- Holds two upright plastic partitions at their distance, halfway up, in the rear of a disk shelf. Behind their front ends they are fixed only at floor and top, 174.6 mm apart, and could bow inward.
- Datum: the middle between the partitions.
- Partitions: facing sides at ±108 mm, webs 2 mm thick. Each has a through slot 16.4 mm long, front to rear, and 1.4 mm high. Power modules slide past behind the webs, so nothing may stand out there.
- Slide-in units pass above and below, with a gap of 5.2 mm between them.
- One of the two ties carries a foam gasket, 190 x 10 mm, on each face, and the units squeeze it.
- It goes in sideways before the second partition is put on.
- 40,000 a year, two in each shelf.

With 1.4 mm slots and units passing close on both faces, this has to be a thin, flat strip. Galvanised steel of 1.2 mm fits the slots with 0.2 mm of play and is simply blanked.

The strip is 34 mm wide, so its shoulders stand against the webs on both sides of the slot and stop the partitions from bowing inward. Over the shoulders it is 215.9 mm long, which leaves 0.1 mm of play in all. The width also gives the 10 mm gasket a flat seat.

A tongue 16 mm wide at each end enters the slot with 0.4 mm of play and ends 0.1 mm inside the web's far face, clear of the power modules. The strip needs no fastener, because the partitions trap it once they are screwed down. Corners are rounded to 1 mm.

The model, in CadQuery:

```python
"""Tie. Strip between the two pairs of centre bays."""

import cadquery as cq

T = 1.2
PART_X = 108
PART_WEB = 2


def pane(width, height, r):
    return (
        cq.Workplane("XY")
        .rect(width, height)
        .extrude(T)
        .edges("|Z")
        .fillet(r)
    )


tie = pane(2 * (PART_X - 0.05), 2 * 17, 1).union(
    pane(2 * (PART_X + PART_WEB - 0.1), 2 * 8, 1)
)

result = tie
```
